A gearmotor hangs on a hull rail and drives a chain. Your part joins the two and lets the chain be tightened by 10 mm. Measure from the gearbox's axis, with plus pointing away from the driven shaft.

Gearbox: pilot 68 mm, four M6 threads on an 80 mm circle at 45 degrees, screwed from the sprocket's side. Rail: 3 mm steel with an opening 106 mm long and 96 high, which the sprocket and screw heads use, and four holes for M10 at ±69 along and ±22 up. An M8 adjusting screw comes from a fixed lug whose face lies at −119, on the axis's height and 20 mm inboard of the rail's face.

The chain pulls 3.8 kN toward minus, 32 mm outboard of the gearbox's face. The hull is dry. 400 a year.

Two jobs meet here: a flat face clamped to the rail, and something for the adjusting screw to push. One bent sheet does both. It is 5 mm S235, laser-cut, folded once, drilled and zinc plated.

The face has a 68.3 mm hole that centres the gearbox, four 6.6 mm holes for its screws, and four slots 11 mm wide with 15 mm of travel. Once clamped, the M10 bolts carry the chain: 4 × about 27 kN × friction of 0.15 = 16 kN against 3.8. The overhung pull makes 122 N m, which the bolts take as about 0.9 kN a pair over their 138 mm spacing.

The flange stands at −105, so the screw bridges 14 mm from its lug. It reaches 33 mm inboard of the face, and the screw meets it 15 mm in, on the flat beyond the bend. The slots end 10 mm before the bend begins, so folding doesn't distort them. The plate is 112 mm high.

A new chain is taut with the bolts at ±69 along the plate. From there each slot runs 10 mm toward the flange, to tighten the chain, and 5 mm the other way, to ease a new one on. Slots centred there, with 10 mm of travel in all, would tighten it by only 5 mm.

Over the last millimetre the screw heads would meet the end of the rail's opening, and the chain its guard. The rail's designer is therefore asked for an opening that reaches 5 mm further toward plus, 111 mm long in all, and the guard's designer for a guard that reaches 5 mm further too. There the guard's end wall would meet the M10 nuts, which stand 11 mm out from the rail, so it must stop 13 mm short of the rail.

The part in FreeCAD (millimetres):

```python
"""Motor plate. Its slots let the jack screw tighten the chain. It lies from z = 0 up, with its flange down."""

import math
import FreeCAD as App
import Part
from FreeCAD import Vector

MOTOR_PLATE = (-105, 88, 112, 5)  # from and to along the rail, high, thick
MOTOR_BOLTS = [(y, z) for y in (-69, 69) for z in (-22, 22)]
MOTOR_SLIDE = 10  # tightens the chain, from where a new one is taut
MOTOR_SPARE = 5  # the other way, to ease a new chain on
GEARBOX_PILOT = 68
GEARBOX_PCD = 80


def sin(degrees):
    return math.sin(math.radians(degrees))


def cos(degrees):
    return math.cos(math.radians(degrees))


def ring(radius, count, start=0):
    return [(radius * cos(start + k * 360 / count), radius * sin(start + k * 360 / count)) for k in range(count)]


def holes(d, points, length=30):
    """Cylinders of that length about each point, to cut from a piece."""
    return [Part.makeCylinder(d / 2, length, Vector(x, y, -length / 2)) for x, y in points]


def slot(x, y, between, d, length):
    """A slot along x, to cut from a piece: its middle, the distance between its end centres, its width and its depth."""
    r, h = d / 2, between / 2
    a, b = Vector(x - h, y - r, 0), Vector(x + h, y - r, 0)
    c, e = Vector(x + h, y + r, 0), Vector(x - h, y + r, 0)
    wire = Part.Wire([
        Part.LineSegment(a, b).toShape(),
        Part.Arc(b, Vector(x + h + r, y, 0), c).toShape(),
        Part.LineSegment(c, e).toShape(),
        Part.Arc(e, Vector(x - h - r, y, 0), a).toShape(),
    ])
    return Part.Face(wire).extrude(Vector(0, 0, length))


GEARBOX_SCREWS = ring(GEARBOX_PCD / 2, 4, 45)

a, b, high, t = MOTOR_PLATE
radius = t  # inside the bend
outer = radius + t
bend = Vector(a + outer, -high / 2, t - outer)  # the centre of the bend
middle = Vector(-cos(45), 0, sin(45))

# the bent sheet, seen from its side
p = [
    Vector(b, -high / 2, 0),
    Vector(b, -high / 2, t),
    Vector(bend.x, -high / 2, t),
    Vector(a, -high / 2, bend.z),
    Vector(a, -high / 2, t - 38),
    Vector(a + t, -high / 2, t - 38),
    Vector(a + t, -high / 2, bend.z),
    Vector(bend.x, -high / 2, 0),
]
profile = Part.Wire([
    Part.LineSegment(p[0], p[1]).toShape(),
    Part.LineSegment(p[1], p[2]).toShape(),
    Part.Arc(p[2], bend + middle * outer, p[3]).toShape(),
    Part.LineSegment(p[3], p[4]).toShape(),
    Part.LineSegment(p[4], p[5]).toShape(),
    Part.LineSegment(p[5], p[6]).toShape(),
    Part.Arc(p[6], bend + middle * radius, p[7]).toShape(),
    Part.LineSegment(p[7], p[0]).toShape(),
])
plate = Part.Face(profile).extrude(Vector(0, high, 0))

cutters = [Part.makeCylinder(GEARBOX_PILOT / 2 + 0.15, t)]
cutters += [slot(y - (MOTOR_SLIDE - MOTOR_SPARE) / 2, z, MOTOR_SLIDE + MOTOR_SPARE, 11, t) for y, z in MOTOR_BOLTS]
cutters += holes(6.6, GEARBOX_SCREWS)
plate = plate.cut(cutters)

result = plate
Part.show(result)
```
